We need a breathing screw cap for a gamma-sterilised culture tube used at 4 to 37 °C, 200,000 a year. Depths are below the neck's rim.

The polypropylene neck is Ø60.8 with a flat rim, which stops the cap. Its round, right-hand, two-start thread is Ø63.6, pitch 4.2 mm, from 5 to 15.5 mm deep. The smooth bore is Ø56.8 at 5 mm; its top 2 mm flares to Ø57.9. The neck's foot starts to widen at 20 mm. Diameters vary by 0.2 mm.

A bought filter disc, Ø47 × 0.2 mm with a polyethylene backing, goes inside. Nothing may pass round its edge, and it needs a flat seat at least 2 mm wide.

The culture draws 10 ml of oxygen an hour, with at most two percentage points of difference across the cap. It must seal without relying on tightness, survive 4.9 N·m, suit gloved hands and stay under 80 mm across.

Sealing without relying on torque points to a plug, not a face seal. A lip 6.5 mm long and 0.9 mm thick enters the bore. Its bead, 5 mm under the ceiling, is Ø57.3, so 0.5 mm is squeezed, and 0.1 still is at the worst sizes. The bead is fully in the bore 3 mm before the rim stops the cap.

HDPE is soft enough for the bead to strip from an injection mould once the centre core has drawn, and it fuses to the disc's backing. The disc lies on a raised ring that gives it 2.5 mm of flat seat, inside a fence with 0.2 mm of play a side. A centre pad holds its middle.

Ten 4 mm vents lie inside the ring. Over a path of about 5 mm with end effects they pass 0.2 × 1.26 × 0.02/0.5 = 0.010 ml/s, or 36 ml an hour.

The skirt is 19 mm deep and clears the neck's foot. Seventy grooves give grip and run out at the top, so they draw.

CAD program (build123d, mm):

```python
"""Cap, drawn up from its mouth at z = 0; the neck's rim meets its ceiling at z = 19.

HEIGHT, CAP_Z, RIM_Z, THREAD_TOP and THREAD_Z are heights above the tube's tip.
"""

import math
from build123d import *

HEIGHT = 183
BORE_D = 56.8
THREAD_D, PITCH, STARTS, TURNS = 63.6, 4.2, 2, 1.25
LAND_H = 5
CAP_D, CAP_H = 70, 21
CAP_TOP = 2
FLANGE_H, FLANGE_SLOPE_H = 2, 0.6
SKIRT_D, SKIRT_DRAFT = 68.8, 1.5
MOUTH_D = 65.8
DRAFT, EDGE_R = 1, 1
ROOT_R = 0.5  # inside corners
GROOVES, GROOVE_W, GROOVE_DEPTH, GROOVE_FLANK = 70, 1.1, 0.4, 60
PLUG_H, PLUG_T, PLUG_BEVEL = 6.5, 0.9, 20  # sealing lip
BEAD_DROP, BEAD_H = 5, 0.5  # its sealing band, under the ceiling
BEAD_PRESS = 0.5  # the band's diameter over the bore's
VENTS, VENT_D, VENT_CIRCLE = 10, 4, 30
WELD_H, OPEN_D, PAD_D = 0.5, 41, 6  # weld ring and centre pad
FENCE_H, FENCE_T, SEAT_PLAY = 0.6, 1, 0.4  # rim that centres the membrane
MEMBRANE_D = 47
CAP_Z = HEIGHT - CAP_H
CEILING = CAP_H - CAP_TOP
SKIRT_Z = FLANGE_H + FLANGE_SLOPE_H
RIM_Z = CAP_Z + CEILING
LEAD = PITCH * STARTS
THREAD_TOP = RIM_Z - LAND_H
THREAD_Z = THREAD_TOP - LEAD * TURNS


def slope(angle):
    return math.tan(math.radians(angle))


def make_groove():
    """One grip groove, which leans in with the skirt."""
    with BuildPart() as groove:
        with BuildSketch():
            Trapezoid(GROOVE_W + 2 * GROOVE_DEPTH / slope(GROOVE_FLANK), 2 * GROOVE_DEPTH, GROOVE_FLANK, rotation=90)
        extrude(amount=CAP_H, dir=(-slope(SKIRT_DRAFT), 0, 1))
    return groove.part


top_r = SKIRT_D / 2 - (CAP_H - SKIRT_Z) * slope(SKIRT_DRAFT)
root, bead = BORE_D / 2, (BORE_D + BEAD_PRESS) / 2
bead_z, tip_z, weld_z = CEILING - BEAD_DROP, CEILING - PLUG_H, CEILING - WELD_H
seat = (MEMBRANE_D + SEAT_PLAY) / 2
with BuildPart() as cap:
    with BuildSketch(Plane.XZ) as half:
        # Flange, skirt and top
        Polygon((MOUTH_D / 2, 0), (CAP_D / 2, 0), (CAP_D / 2 - FLANGE_H * slope(DRAFT), FLANGE_H),
                (SKIRT_D / 2, SKIRT_Z), (top_r, CAP_H), (0, CAP_H), (0, CEILING), (THREAD_D / 2, CEILING),
                (THREAD_D / 2, THREAD_Z - CAP_Z), (MOUTH_D / 2 - SKIRT_Z * slope(DRAFT), SKIRT_Z), align=None)
        fillet(half.vertices().group_by(Axis.Y)[-1].sort_by(Axis.X)[-1], EDGE_R)
        # Plug lip, drawn unbent, so that its bead lies in the bore's wall; the bead strips once the centre core is out
        Polygon((root - PLUG_T, CEILING), (root - PLUG_T + PLUG_H * slope(DRAFT), tip_z),
                (bead - (bead_z - BEAD_H - tip_z) * slope(PLUG_BEVEL), tip_z),
                (bead, bead_z - BEAD_H), (bead, bead_z), (root, bead_z + (bead - root) / slope(PLUG_BEVEL)),
                (root, CEILING), align=None)
        fillet(half.vertices().filter_by_position(Axis.Y, CEILING, CEILING).sort_by(Axis.X)[1:], ROOT_R)
        # Weld ring and fence
        Polygon((OPEN_D / 2, CEILING), (OPEN_D / 2 + WELD_H, weld_z), (seat, weld_z), (seat, weld_z - FENCE_H),
                (seat + FENCE_T, weld_z - FENCE_H), (seat + FENCE_T + WELD_H, CEILING), align=None)
        # Pad under the gate, to which the membrane's middle is welded
        Polygon((0, CEILING), (0, weld_z), (PAD_D / 2, weld_z), (PAD_D / 2 + WELD_H, CEILING), align=None)
    revolve(axis=Axis.Z)
    # Vents
    with Locations((0, 0, CAP_H)), PolarLocations(VENT_CIRCLE / 2, VENTS):
        Hole(VENT_D / 2, CAP_TOP)
    # Grip
    with Locations((0, 0, SKIRT_Z)), PolarLocations(SKIRT_D / 2, GROOVES):
        add(make_groove(), mode=Mode.SUBTRACT)

result = cap.part
```
